- Job: passes the turning of a toy robot's waist shaft to its upper body, clicks over at about 40 N mm when a fist is blocked, and can be slid out of engagement.
- Heights are above the floor, radii from the shaft's axis (mm).
- Shaft: 2 mm square from 51.6 to 64.
- Acetal spring ring in the upper body: two opposite noses, tip radius 1, reaching in to radius 8.35 when free, from 65.6 to 68.1. Their lower edges are bevelled, from radius 9.25 at 65.6 to 8.35 at 66.7. The ring can slide 1 mm along the line of its noses when nothing holds it.
- Switch lever: round finger 1.8 thick at height 56.8, radius 3.0 to 4.8. It moves this part 3 down.
- Base: halves that close round the axis, with a 5.0 hole from 60.9 to 62.1 and above it a hollow of radius 11.3. Gearbox roof at 51.3.
- Ceiling at 70.7.
- Greased; needed 200,000 times a year.

The hub has to slide, click and still find its ring again after being switched off.

I mould it in nylon, which wears well against the acetal ring. The 2.15 mm square bore slides on the shaft. A 4.8 mm stem passes through the base's hole, with the clicking wheel above and two 10.4 mm flanges below. The gap between these is 2 mm, for the 1.8 mm finger. The base closes round the stem, so the hub can be one piece.

The wheel is 18 mm across with 16 notches, 0.58 mm deep. Their flanks are alike, so it clicks over either way. It is 2.2 mm thick, and lowered by 3 mm it clears the ring by 0.25 mm.

The loose ring could then slide off centre. A rim on top, 16.2 mm across and 1.3 mm high, stays between the noses. As the hub comes back up, it centres the ring to about 0.25 mm before the notches enter.

Stem and groove need two slides in the mould.

CAD program (CadQuery, mm):

```python
"""Clutch hub. A notched wheel on a stem that slides on the waist shaft's square, with a groove for the switch lever's finger and a centring rim on top."""

from math import cos, radians, tan
import cadquery as cq

WALL = 1.2
DRAFT = 1
RIB = 1
PIVOT_PLAY = 0.2  # mouldings that turn or slide in mouldings
LEAD = 0.4  # lead-in chamfer of bores and seats
WAIST_SHAFT_TO = 64
SQUARE = 2
SQUARE_PLAY = 0.15
WAIST_Z, LIP_T = 62.7, 1.4
WAIST_FLANGE_Z = WAIST_Z + LIP_T + PIVOT_PLAY
WAIST_FLANGE_TOP = WAIST_FLANGE_Z + WALL
CLUTCH_HEIGHT = 2.5
CLUTCH_FROM = WAIST_FLANGE_TOP + 0.1
CLUTCH_TO = CLUTCH_FROM + CLUTCH_HEIGHT
STAR_R, STAR_T, STAR_TOP, DETENTS, DETENT_FLANK = 9, 2.2, CLUTCH_TO + 0.25, 16, 22
DETENT_DEPTH = 0.5
NOSE_R = 1
HUB_STEM_D, SPOOL_D, SPOOL_T = 4.8, 10.4, 1
HUB_RIM_R, HUB_TOP = 8.1, STAR_TOP + 1.3  # a rim on the hub stays between the noses when the hub is down, and keeps the ring centred
FINGER_AT, FINGER_D, HUB_DROP = (3.9, 56.8), 1.8, 3


low, high = (FINGER_AT[1] + way * (FINGER_D + PIVOT_PLAY) / 2 for way in (-1, 1))
stem, spool, bore, slope = HUB_STEM_D / 2, SPOOL_D / 2, SQUARE + SQUARE_PLAY, tan(radians(DETENT_FLANK))
apex = STAR_R - DETENT_DEPTH + NOSE_R - NOSE_R / cos(radians(DETENT_FLANK))
lean = (HUB_TOP - STAR_TOP) * tan(radians(DRAFT))

hub = (
    cq.Workplane("XZ")
    .polyline([
        (0, low - SPOOL_T), (spool, low - SPOOL_T), (spool, low - 0.25), (spool - LEAD, low - 0.03), (stem, low), (stem, high),
        (spool - LEAD, high + 0.03), (spool, high + 0.25), (spool, high + SPOOL_T), (stem, high + SPOOL_T + 0.1), (stem, STAR_TOP - STAR_T),
        (STAR_R, STAR_TOP - STAR_T), (STAR_R, STAR_TOP - 0.25), (STAR_R - 0.25, STAR_TOP),
        (HUB_RIM_R, STAR_TOP), (HUB_RIM_R - lean, HUB_TOP), (HUB_RIM_R - RIB + lean, HUB_TOP), (HUB_RIM_R - RIB, STAR_TOP),
        (stem + lean, STAR_TOP), (stem, HUB_TOP), (0, HUB_TOP),  # the stem runs on to the rim's height and takes the gate
    ])
    .close()
    .revolve(360, (0, 0, 0), (0, 1, 0))
    .faces(">Z").edges(cq.selectors.RadiusNthSelector(-1)).fillet(0.3)
)

notch = (
    cq.Workplane("XY", origin=(0, 0, STAR_TOP))
    .polyline([(apex, 0), (apex + 1.6 * slope, -1.6), (STAR_R + 0.3, -1.6), (STAR_R + 0.3, 1.6), (apex + 1.6 * slope, 1.6)])
    .close()
    .extrude(-STAR_T)
    .val()
)
hub = hub.cut(cq.Workplane("XY").polarArray(0, 0, 360, DETENTS).eachpoint(lambda at: notch.moved(at)))

# the square bore has the same outline from the front and from the side
levels = [(low - SPOOL_T, bore + 2 * LEAD), (low - SPOOL_T + 0.6, bore), (WAIST_SHAFT_TO + HUB_DROP, bore), (HUB_TOP, bore - 0.1)]
outline = [(size / 2, z) for z, size in levels] + [(-size / 2, z) for z, size in reversed(levels)]
front = cq.Workplane("XZ").polyline(outline).close().extrude(SQUARE, both=True)
side = cq.Workplane("YZ").polyline(outline).close().extrude(SQUARE, both=True)
hub = hub.cut(front.intersect(side))

result = hub
```
